Close the top of the cleaning robot's body against spray and sun; 200 a year. Positions are x/y from the body's middle, y rearward; heights are from the tub's lips, which carry this part.

- Lips: x 222 to 286 each side, M5 nuts at ±236/±345
- Side frames: x 344 to 350, tops 33.5 below; rope ears, 40 wide at y ±345, rise to 3.5 above
- Swivel foot, 152 × 72, at 0/32, must pass; spray that enters round its post, 84 × 72, drains from the tub, whose electrics are sealed
- Hatch 392 × 313 at 0/−191; hinge screws M4 at ±109.5 and ±134.5/−21.5; its ledge, 340 × 30, lies underneath at 0/−353
- Handles, M4: ±272/±60, backed by their own brackets
- Front wear plate, with its own drip lip as far as x ±280: M4 studs at 0 and ±180/−432
- Front and rear panels: top edges at y ±462, 5 below, as far as x ±292; from there they fall with the sides, to y ±470 and 28 below at x ±339.5; no water may run behind them

Water should leave over the sides and ends. I fold one 1.5 mm sheet of 5052, 710 × 957 mm, with a flat middle and sides that fall 25 degrees. They pass 6 mm above the side frames and shelter them.

At the rear a lip 10 mm deep hangs outside the panel's top edge, so drips fall clear of the joint. The front needs none, as the wear plate brings its own.

Both lips span only x ±280, though. Beyond them the panels' edges run out to y ±470, so a sheet that ended above their top edges, at y ±462, would drop water off the ends of its sides up to 8 mm inside the panels. Its whole front and rear edges therefore stand at y ±476, 6 mm outside the panels' edges at their furthest, and the rear lip goes out with them. I ask the wear plate's designer to bring its front edge and lip 14 mm forward too, on the same studs, or the lip would foul the sheet.

Four notches, 46 mm wide, let the rope ears through with 3 mm each side; the rope then stays off the sheet, as long as it is hooked to an ear on the side it comes from. From the far side it would chafe on the sheet's edge, which stands higher than the ears' holes. The swivel's window is 158 × 84, and the hatch's opening leaves a 1 mm gap all round.

Since the handles have brackets behind them, the sheet carries little besides the hatch, and 1.5 mm is enough. Laser and press brake suit 200 a year without a mould. The cut edges are broken 0.3 mm for the fitters' hands and for the powder coat.

The part in FreeCAD (millimetres):

```python
"""Cover. Its top face is z = 0, 1.5 above the tub's lips."""

import math
import FreeCAD as App
import Part
from FreeCAD import Vector

CLEAR = {3: 3.4, 4: 4.5, 5: 5.5, 6: 6.6, 8: 8.5, 10: 10.5}  # clearance holes
EDGE_BREAK = 0.3  # on sheets too large to tumble, which are brushed in the flat
EYE_Y = 345
SWIVEL_Y = 32
COVER_T, COVER_FLAT, COVER_HALF, COVER_FALL, COVER_END = 1.5, 292, 355, 25, 476  # the ends stand 6 outside the panels' falling edges
COVER_SCREWS = [(x, y) for x in (-236, 236) for y in (-345, 345)]
DRIP_HALF, DRIP_OUT, DRIP_DROP = 280, 4.5, 10  # the rear lip, which leads the cover's water over the panel: half its length, how far out, how deep
NOTCH_X, NOTCH_W, WINDOW = 286, 46, (158, 84)
NOSE_STUDS = [(x, -432) for x in (-180, 0, 180)]
HINGE_X = 122
HINGE_Y = -34
HINGE_PITCH = 25
HATCH_W = 392
HATCH_L = 313
HATCH_GAP = 1
HATCH_Y = HINGE_Y - (HATCH_GAP + HATCH_L) / 2
HANDLE_X = 272
HANDLE_PITCH = 120
BOTH = (-1, 1)
XZ = App.Placement(Vector(0, 0, 0), App.Rotation(Vector(1, 0, 0), 90))
YZ = App.Placement(Vector(0, 0, 0), App.Rotation(Vector(1, 1, 1), 120))


def grid(dx, dy, centre=(0, 0)):
    return [(centre[0] + i * dx / 2, centre[1] + j * dy / 2) for i in BOTH for j in BOTH]


def beside(points, t):
    """The line that runs t to the left of a bent line."""
    ways = [(Vector(*b) - Vector(*a)).normalize() for a, b in zip(points, points[1:])]
    left = [Vector(-w.y, w.x, 0) for w in ways]
    return [Vector(*p) + (a + b) * (t / (1 + a.dot(b))) for p, a, b in zip(points, [left[0], *left], [*left, left[-1]])]


def folded(points, t, plane, half):
    """A sheet with one face on the points and its metal to their left, half its length each way from the plane; it bends to the left, with inside radii t."""
    near, far = [Vector(*p) for p in points], beside(points, t)
    corners = near + far[::-1]
    bends = len(points) - 2
    radii = [0] + [2 * t] * bends + [0, 0] + [t] * bends + [0]
    edges, end = [], corners[0]
    for k in range(1, len(corners)):
        p, r = corners[k], radii[k]
        if r:
            a = (corners[k - 1] - p).normalize()
            b = (corners[k + 1] - p).normalize()
            angle = a.getAngle(b) / 2
            reach = r / math.tan(angle)
            start, stop = p + a * reach, p + b * reach
            middle = p + (a + b).normalize() * (r / math.sin(angle) - r)
            edges.append(Part.LineSegment(end, start).toShape())
            edges.append(Part.Arc(start, middle, stop).toShape())
            end = stop
        else:
            edges.append(Part.LineSegment(end, p).toShape())
            end = p
    edges.append(Part.LineSegment(end, corners[0]).toShape())
    sheet = Part.Face(Part.Wire(edges)).extrude(Vector(0, 0, 2 * half))
    sheet.translate(Vector(0, 0, -half))
    return sheet.transformed(plane.toMatrix())


def break_edges(sheet, t, size):
    """The cut edges on both faces of a sheet. Round holes take screws, nuts and spigots and keep their edge."""
    sharp = []
    for edge in sheet.Edges:
        if edge.isClosed() or abs(edge.Length - t) < 0.02:
            continue
        middle = edge.valueAt((edge.FirstParameter + edge.LastParameter) / 2)
        n = [face.normalAt(*face.Surface.parameter(middle)) for face in sheet.ancestorsOfType(edge, Part.Face)]
        if abs(n[0].dot(n[-1])) < 0.9:
            sharp.append(edge)
    return sheet.makeChamfer(size, sharp)


def drill(places, d):
    """Cutters for holes through the sheet."""
    return [Part.makeCylinder(d / 2, 3 * COVER_T, Vector(x, y, -2 * COVER_T)) for x, y in places]


def rounded(size, radius, centre=(0, 0)):
    """A cutter with rounded corners, from above the cover to below its edges."""
    low = 2 * COVER_EDGE
    box = Part.makeBox(size[0], size[1], 1 - low, Vector(centre[0] - size[0] / 2, centre[1] - size[1] / 2, low))
    upright = [e for e in box.Edges if e.BoundBox.ZLength > 1]
    return box.makeFillet(radius, upright)


COVER_EDGE = -(COVER_HALF - COVER_FLAT) * math.tan(math.radians(COVER_FALL))
COVER_LINE = [(COVER_HALF, COVER_EDGE), (COVER_FLAT, 0), (-COVER_FLAT, 0), (-COVER_HALF, COVER_EDGE)]


def hinge_screws(leaf):
    """The screws of the leaves on the cover (1) or on the hatch (-1)."""
    return [(x, HINGE_Y + leaf * HINGE_PITCH / 2) for x, _ in grid(HINGE_PITCH, 0, (-HINGE_X, 0))[::2] + grid(HINGE_PITCH, 0, (HINGE_X, 0))[::2]]


cover = folded(COVER_LINE, COVER_T, XZ, COVER_END)
# notches for the side frames' ears
cover = cover.cut([rounded((2 * (COVER_HALF - NOTCH_X), NOTCH_W), 3, place) for place in grid(2 * COVER_HALF, 2 * EYE_Y)])
cover = cover.makeFillet(8, [e for e in cover.Edges if abs(e.CenterOfMass.x) > COVER_HALF - 1 and abs(e.Length - COVER_T) < 0.01])
drip = folded([(COVER_END + DRIP_OUT, -DRIP_DROP), (COVER_END + DRIP_OUT, 0), (COVER_END - DRIP_OUT, 0)], COVER_T, YZ, DRIP_HALF)
cover = cover.fuse(drip).removeSplitter()
openings = [
    rounded(WINDOW, 3, (0, SWIVEL_Y)),
    rounded((HATCH_W + 2 * HATCH_GAP, HATCH_L + 2 * HATCH_GAP), 8 + HATCH_GAP, (0, HATCH_Y)),
]
holes = drill(COVER_SCREWS, CLEAR[5])
holes += drill(hinge_screws(1) + grid(2 * HANDLE_X, HANDLE_PITCH) + NOSE_STUDS, CLEAR[4])
cover = cover.cut(openings + holes)
cover = break_edges(cover, COVER_T, EDGE_BREAK)

result = cover
Part.show(result)
```
